- Keeps a 1,000 kg pallet from rolling off the rear end of a cart's roller lane.
- Datum: the lane's middle (x), its rear end (y, + rearward), the deck's surface (z).
- The lane is a channel 200 mm wide outside, with 4 mm walls. Each wall has M10 clearance holes at y = -45 and -18, z = 26.
- The last roller's spindle is at y = -44, z = 82.5, and shows 2 mm outside each wall. It must stay free, so that the roller lifts out.
- The rollers' tops there are at z = 108. The pallet's bottom board is 22 mm thick.
- An enclosure behind the lane reaches up to z = 3.
- Load: 430 N rearward from the pallet, if the cart brakes hard in reverse.
- Two per cart, 100 a year.

A plate across the lane's end needs support from both walls, so I bend a U from 4 mm S235 that slips over the outside of the channel with 0.2 mm of play a side. Two M10 bolts through each wall hold it.

The back reaches z = 144, which is 36 mm above the rollers and so covers the whole 22 mm board. Its lower edge is at z = 8, 5 mm above the enclosure. As a point load at mid-span, 430 N bends it by 430 x 200/4 = 21,500 N mm. Over 136 mm of height that is 59 MPa.

The side legs are full height only for the last 22 mm of the lane. Further forward they drop to a low foot round the bolts, so they pass under the spindle and a thumb can still push it in.

It is laser-cut, bent twice, tumbled and powder coated.

The part in FreeCAD (millimetres):

```python
"""Rear stop. Here y is from the cart's middle and z from the floor: the lane's rear end is at y = 630, the deck's surface at z = 248."""

import FreeCAD as App
import Part
from FreeCAD import Vector

GRID = 70
HALF = GRID / 2
CLEAR = {3: 3.4, 4: 4.5, 5: 5.5, 6: 6.6, 10: 11, 12: 13}
LANE_W, LANE_T = 200, 4
CART_L = 8.5 * GRID
END = CART_L + HALF
REAR_BOLTS = ((585, 274), (612, 274))
REAR_STOP_Z, REAR_PLAY = (256, 392), 0.2
X = Vector(1, 0, 0)


def rounded_block(w, front, back, low, high, radius):
    """A block from -w to w in x, with its two upright edges at the back rounded."""
    block = Part.makeBox(2 * w, back - front, high - low, Vector(-w, front, low))
    edges = [e for e in block.Edges if e.BoundBox.ZLength > 1 and abs(e.CenterOfMass.y - back) < 0.01]
    return block.makeFillet(radius, edges)


w, back, front, (low, high) = LANE_W / 2 + REAR_PLAY, END + 4, END - 60, REAR_STOP_Z

# Bent sheet: the inside radius is LANE_T
outside = rounded_block(w + LANE_T, front, back + LANE_T, low, high, 2 * LANE_T)
inside = rounded_block(w, front, back, low, high, LANE_T)
stop = outside.cut(inside)

corners = [(front, low + 40), (END - 22, low + 55), (END - 22, high), (front, high)]
outline = Part.makePolygon([Vector(-LANE_W, y, z) for y, z in corners + corners[:1]])
stop = stop.cut(Part.Face(outline).extrude(X * (2 * LANE_W)))

for y, z in REAR_BOLTS:
    stop = stop.cut(Part.makeCylinder(CLEAR[10] / 2, 2 * LANE_W, Vector(-LANE_W, y, z), X))

result = stop.removeSplitter()
Part.show(result)
```
